On a child's cord-driven prosthesis, a dial on the upper-arm cuff takes in or lets out the main cord. Design the piece that the child turns. Heights are from the cuff's front face, outward.

- Cord: 1.2 mm, up to 250 N, arriving at height 0.4. Each click should move about 2.6 mm; the cord's end must be held, but at well under full pull.
- Cuff: a chamber 16.3 across with its floor at −0.2; a central hub 7 across up to 0; round the hub, a groove out to 10.9 across and down to −2.75.
- Cuff boss: top at 3.8, 21 across, with 14 face teeth 1.8 high from radius 8.2 outward, their flanks undercut by 10 degrees.
- A stop rib on the cuff, radius 6.7 to 7.9, 60 degrees long, up to 7.3. Travel: five clicks, plus 5 degrees at each end.
- A fixed central post with a 3.8 shank up to 3.1, a 5.8 collar from there up that stops the piece when it is lifted by 2 mm, a 7.2 head at 6.7 to 7.3, and a 7 mm coil spring under the head that presses the piece down.
- A plug, 10 across and 1.4 thick, is stuck into the piece's top over the post.
- Lifting by 2 mm frees the teeth.
- Sand and sweat; 300 a year.

Grip, ratchet and spool can be one piece, because printing in nylon powder gives undercut teeth and a curved cord tunnel without tooling.

The spool's core is 10.4 mm across, so the cord lies at a radius of 5.8 and one of 14 clicks moves 2π × 5.8/14 = 2.6 mm. At 250 N that is 1.45 N m, or about 11 N on each tooth. The cuff's undercut is mirrored here, so the pull draws the teeth together.

The chamber floor serves as the spool's lower flange. A skirt reaches down to −2.5 and is still 0.3 mm below the floor when the knob is lifted, so the cord can't slip under. Two dead turns lie on the core as drawn, and 1.84 stay with the dial let out to its stop, before the cord climbs a 1.6 mm tunnel to its knot, which takes most of the pull off the knot.

An arc groove of about 199 degrees takes the 60 degree rib and its travel. The spring bears on an inner web. The rim is 22 mm across with eight shallow finger notches.

The part in CadQuery (millimetres):

```python
"""Dial knob. Knob, ratchet and spool. The cord is knotted and its dead turns are laid on with the knob taken out."""

import math
import cadquery as cq

SIDE_PLAY = 0.3
KNOT_NECK = 1.6
CORD_D = 1.2
DIAL_R = 11
DIAL_BOSS_R = 10.5
DIAL_SEAT = 3.8
DIAL_FACE = 9
DIAL_NOTCHES, NOTCH_D, NOTCH_AT, DIAL_EDGE = 8, 9, 15, 1.8
TEETH = 14
TOOTH_H = 1.8
TOOTH_IN = 8.2
TOOTH_LAND, TOOTH_HOOK, TOOTH_PLAY = 0.9, 10, 0.5  # the crests are blunt, and the flanks are undercut so that the cord's pull draws them into mesh
CLICKS_IN, CLICKS_OUT, OVERRUN = 3, 2, 5  # from as it stands to each stop, and degrees more to clear the last crest: the hand starts to close at an elbow bend of 19 to 87 degrees
RIB_IN = 6.7
RIB_TOP = 7.3
RIB_ARC = (115, 175)
CHAMBER_D, CHAMBER_FLOOR, SKIRT_END, DIAL_PLAY = 16.3, -0.2, -2.5, 0.25  # the floor is the spool's lower flange: its skirt stays in a groove when it is lifted
SPOOL_CORE, SPOOL_TOP, SPOOL_FLOOR, SPOOL_BORE, SPOOL_HOLE = 10.4, 3.5, 1.1, 7.6, 4.6
CORD_LEAVES, DEAD_TURNS = 45, 2  # where the cord leaves the spool; the turns on it as it stands. The 1.84 that stay when it is let out leave the knot under half of the pull
ANCHOR_R, ANCHOR_END, DIAL_KNOT, DIAL_KNOT_Z = 6.1, -20, 3.2, 5.2  # from there a tunnel climbs round through the flange to the knot's pocket
PLUG_D = 10
PLUG_T = 1.4


def polar(r, degrees):
    return r * math.cos(math.radians(degrees)), r * math.sin(math.radians(degrees))


CLICK = 360 / TEETH
DIAL_TURN = -CLICKS_IN * CLICK - OVERRUN, CLICKS_OUT * CLICK + OVERRUN  # it winds clockwise


def sector(r0, r1, start, end):
    middle = (start + end) / 2
    return (
        cq.Workplane("XY")
        .moveTo(*polar(r0, start))
        .threePointArc(polar(r0, middle), polar(r0, end))
        .lineTo(*polar(r1, end))
        .threePointArc(polar(r1, middle), polar(r1, start))
        .close()
    )


def bore(d, z0, z1):
    return cq.Workplane("XY", origin=(0, 0, z0)).circle(d / 2).extrude(z1 - z0)


def ratchet():
    """The ring of face teeth of the boss, on z = 0; the knob has the same, turned over. One flank stands on the x axis."""
    hook = TOOTH_H / 2 * math.tan(math.radians(TOOTH_HOOK))

    def gap(x):
        crest = (TOOTH_LAND - hook) / math.cos(math.radians(CLICK)) - x * math.tan(math.radians(CLICK))
        points = [(x, hook, 0), (x, -hook, TOOTH_H), (x, crest, TOOTH_H), (x, hook - TOOTH_LAND - TOOTH_PLAY, 0)]
        return cq.Wire.makePolygon([cq.Vector(*p) for p in points], close=True)

    ring = (
        cq.Workplane("XY", origin=(0, 0, -0.3))
        .circle(DIAL_BOSS_R - 0.1)
        .circle(TOOTH_IN)
        .extrude(TOOTH_H + 0.3)
    )
    cutter = cq.Workplane(obj=cq.Solid.makeLoft([gap(TOOTH_IN - 1), gap(DIAL_R)], True))
    for i in range(TEETH):
        ring = ring.cut(cutter.rotate((0, 0, 0), (0, 0, 1), i * CLICK))
    return ring


def anchor_way():
    """From the last dead turn up through the flange to the knot."""
    low = CHAMBER_FLOOR + (DEAD_TURNS + 0.5) * (CORD_D + 0.02) - 0.3
    return [
        cq.Vector(*polar(ANCHOR_R, CORD_LEAVES + (ANCHOR_END - CORD_LEAVES) * t), low + (DIAL_KNOT_Z - low) * t)
        for t in (0, 0.5, 1.05)
    ]


under, core, flange = DIAL_SEAT + TOOTH_H + 0.05, SPOOL_CORE / 2, CHAMBER_D / 2 - DIAL_PLAY

knob = (
    cq.Workplane("XY", origin=(0, 0, under))
    .circle(DIAL_R)
    .extrude(DIAL_FACE - under)
    .faces(">Z")
    .edges()
    .fillet(DIAL_EDGE)
    .faces(">Z")
    .workplane(origin=(0, 0, 0))
    .polarArray(NOTCH_AT, 0, 360, DIAL_NOTCHES)
    .hole(NOTCH_D)
)

teeth = (
    ratchet()
    .rotate((0, 0, 0), (1, 0, 0), 180)
    .rotate((0, 0, 0), (0, 0, 1), -0.3)
    .translate((0, 0, under))
)

spool = (
    cq.Workplane("XZ")
    .polyline([
        (0, SKIRT_END),
        (core - SIDE_PLAY, SKIRT_END),
        (core, SKIRT_END + SIDE_PLAY),
        (core, SPOOL_TOP),
        (flange, SPOOL_TOP),
        (flange, under),
        (0, under),
    ])
    .close()
    .revolve(360, (0, 0, 0), (0, 1, 0))
)

stop_groove = sector(
    RIB_IN - DIAL_PLAY, TOOTH_IN - 0.05, RIB_ARC[0] - DIAL_TURN[1], RIB_ARC[1] - DIAL_TURN[0]
).extrude(RIB_TOP + SIDE_PLAY)

path = cq.Edge.makeThreePointArc(*anchor_way())
tunnel = (
    cq.Workplane(cq.Plane(origin=path.startPoint(), normal=path.tangentAt(0)))
    .circle(KNOT_NECK / 2)
    .sweep(cq.Wire.assembleEdges([path]))
)

pocket = (
    cq.Workplane("XY", origin=(0, 0, SPOOL_TOP))
    .polyline([
        (ANCHOR_R - 1.35, 0),
        (ANCHOR_R - 1.35, -DIAL_KNOT),
        (ANCHOR_R + 1.35, -DIAL_KNOT),
        (flange + 0.2, 0),
    ])
    .close()
    .extrude(DIAL_KNOT_Z + DIAL_KNOT / 2 - SPOOL_TOP)
    .rotate((0, 0, 0), (0, 0, 1), ANCHOR_END)
)

result = (
    knob.union(teeth)
    .union(spool)
    .cut(bore(SPOOL_BORE, -5, DIAL_PLAY))
    .cut(bore(SPOOL_HOLE, 0, 20))
    .cut(bore(SPOOL_BORE, SPOOL_FLOOR, 20))
    .cut(bore(PLUG_D + 0.2, DIAL_FACE - PLUG_T, 20))
    .cut(stop_groove)
    .cut(tunnel)
    .cut(pocket)
)
```
